This piece closes the underside of a small wheeled robot and carries its battery and electronics; 300 are needed a year. Measured from the floor under the robot's centre (x along, y across, z up), it lies against flanges of two side walls, 236 mm apart over their outsides and 192 mm between the flanges' inner edges: level at z = 47 out to x = ±192, then rising at 45° to x = ±221. M4 threads wait in them at y = ±105, at x = ±55 and ±165 on the level and at x = ±207, z = 61 on the rises. Upward M4 threads are wanted at (±18, ±82) for the battery cradle and at (±62, ±90) and (±124, ±90) for board pillars. Nothing may hang below z = 35. The robot may ground on a ridge along its middle with its whole 326 N.

Grounding is the sheet's hardest load. Across the 192 mm between flanges, 326 N on the middle line gives 326 x 192 / 4 = 15,600 N mm. Spread over the 386 mm flat in 2 mm sheet, that is 61 MPa, well within S235.

One laser-cut blank with two 45° folds follows the flanges, so there is no seam underneath. The inside bend radius is 2. The ends stop at x = ±222, and the plate is the full 236 wide.

Twelve holes of 4.8 take the M4 screws into the side walls; the extra width absorbs the coat and the error of the folds. Twelve holes of 4 take pressed-in studs for cradle and pillars, so nobody has to hold a screw head from below. The underside lies at z = 45, which leaves 10 mm above the limit for button heads.

The model, in CadQuery:

```python
"""Belly plate."""

import math

import cadquery as cq

wall_t = 2
bend_r = 2
belly_z = 45
hull_y = 118
nose_x = 223
ramp = 30  # 45 degree run-back under each nose
floor_x, chin_z = nose_x - ramp, belly_z + ramp
chin_gap = 1
screw_y = 105
belly_screw_x = (55, 165)
m4_wide = 4.8
cradle_stud = (18, 82)
pillar_x = (62, 124)
pillar_y = 90
both = (-1, 1)

belly_screws = [(a * x, b * screw_y) for x in belly_screw_x for a in both for b in both]
pillar_spots = [(a * x, b * pillar_y) for x in pillar_x for a in both for b in both]
cradle_spots = [(a * cradle_stud[0], b * cradle_stud[1]) for a in both for b in both]

# The section of the folded sheet, along the outside and back along the inside
end_x, end_z = nose_x - chin_gap, chin_z - chin_gap
skew = wall_t / math.sqrt(2)
inner_x = floor_x - wall_t * math.tan(math.radians(22.5))
outside = [(-end_x, end_z), (-floor_x, belly_z), (floor_x, belly_z), (end_x, end_z)]
inside = [
    (end_x - skew, end_z + skew),
    (inner_x, belly_z + wall_t),
    (-inner_x, belly_z + wall_t),
    (-end_x + skew, end_z + skew),
]

plate = (
    cq.Workplane("XZ")
    .workplane(offset=-hull_y)
    .polyline(outside + inside)
    .close()
    .extrude(2 * hull_y)
    .edges("|Y").edges(">>Z[1]").fillet(bend_r)
    .edges("|Y").edges("<Z").fillet(bend_r + wall_t)
)

# Screw and stud holes in the flat belly
belly = cq.Workplane("XY", origin=(0, 0, belly_z))
plate = plate.cut(
    belly.pushPoints(belly_screws).circle(m4_wide / 2).extrude(wall_t + 1, both=True)
).cut(
    belly.pushPoints(pillar_spots + cradle_spots).circle(4 / 2).extrude(wall_t + 1, both=True)
)

# Screw holes square to each ramp
for e in both:
    on_ramp = cq.Plane(
        origin=(e * (floor_x + ramp / 2), 0, belly_z + ramp / 2),
        xDir=(0, 1, 0),
        normal=(e, 0, -1),
    )
    plate = plate.cut(
        cq.Workplane(on_ramp)
        .pushPoints([(-screw_y, 0), (screw_y, 0)])
        .circle(m4_wide / 2)
        .extrude(wall_t + 1, both=True)
    )

result = plate
```
